Each tendon line of a robotic hand has an overload spring that hangs in the line, and the spring needs a housing. Measure from the closed end's outer face.

Inside go, in this order, a plunger head 11.4 mm across and 4 mm thick, a compression spring 11.5 mm across and 117 mm long as fitted, and a plug that goes in 8 mm, up to a head 15 mm across that seats on the case's open end. Its M13 x 1 thread takes up the inner 6.5 mm, and a relief the 1.5 mm under the head. The plunger slides 55 mm. The closed end joins the tensioner above it: an M4 threaded insert 4 mm deep, with a spring washer 1.2 mm thick and 7 mm across between them.

The line pulls 40 N in work and 65 N when blocked, and every anchor in it must hold 110 N. Other lines pass close by, so stay within 17 mm diameter. It should be easy to see, and be light, because the finger's return springs have to lift it. 50 a year.

The contents add up to 4 + 117 + 8 = 129 mm. With a 3 mm closed end the case is 132 mm long.

It hangs on weak return springs, so it is aluminium: drawn 15 mm 6061-T6 bar, whose outside needs no turning. One 12 mm bore, 129 mm deep, does two jobs. It guides spring and plunger with 0.25 to 0.3 mm a side, and it is the tapping size for M13 x 1. The wall is 1.5 mm, and 1 mm at the thread. I tap 11 mm deep, 3 more than the plug, so the plug seats on its head and not in the thread's run-out.

The M4 stud is turned in one piece with the case, which saves a joint in the load path. It is 5.2 mm long: the washer's 1.2 and the insert's 4. Its relief is 3.1 mm across, so 110 N gives 110 / 7.5 = 15 MPa. The closed end is rounded to 4 mm. Red anodising makes the case easy to see.

CAD program (OpenSCAD, mm):

```openscad
// Spring case. The red case of the series spring, drawn with its stud down.

$fn = 96;

INSERT_LENGTH = 4;  // M4
LOCK_WASHER = 1.2;
CASE_STUD = LOCK_WASHER + INSERT_LENGTH;
RELIEF = 1.2;  // at the root of an M4 stud
RELIEF_D = 3.1;
CASE_D = 15;
CASE_LENGTH = 132;
CASE_BORE = 12;
CASE_CAP = 3;
CASE_DOME = 4;
CASE_THREAD = 13;
PLUG_LENGTH = 8;
eps = 0.01;

// A hole down from z = 0, with a flat bottom.
module bore(d, depth) {
    translate([0, 0, -depth])
        cylinder(d = d, h = depth + eps);
}

// An M4 stud down from z = 0, with its relief.
module stud(length) {
    rotate_extrude()
        polygon([
            [0, eps], [RELIEF_D / 2, eps], [RELIEF_D / 2, -RELIEF], [2, -RELIEF],
            [2, 0.45 - length], [1.55, -length], [0, -length]
        ]);
}

// A cylinder up from z = 0, its lower edge rounded.
module domed_cylinder(d, length, dome) {
    steps = $fn / 4;
    rotate_extrude()
        polygon(concat(
            [[0, length], [0, 0]],
            [for (i = [0:steps])
                let (a = -90 + 90 * i / steps)
                [d / 2 - dome + dome * cos(a), dome + dome * sin(a)]],
            [[d / 2, length]]
        ));
}

CASE_DRILL = CASE_LENGTH - CASE_CAP;
CASE_TAPPED = PLUG_LENGTH + 3;

module case() {
    difference() {
        union() {
            domed_cylinder(CASE_D, CASE_LENGTH, CASE_DOME);
            stud(CASE_STUD);
        }
        translate([0, 0, CASE_LENGTH]) {
            bore(CASE_BORE, CASE_DRILL);
            bore(CASE_THREAD, CASE_TAPPED);  // M13 x 1
        }
    }
}

case();
```
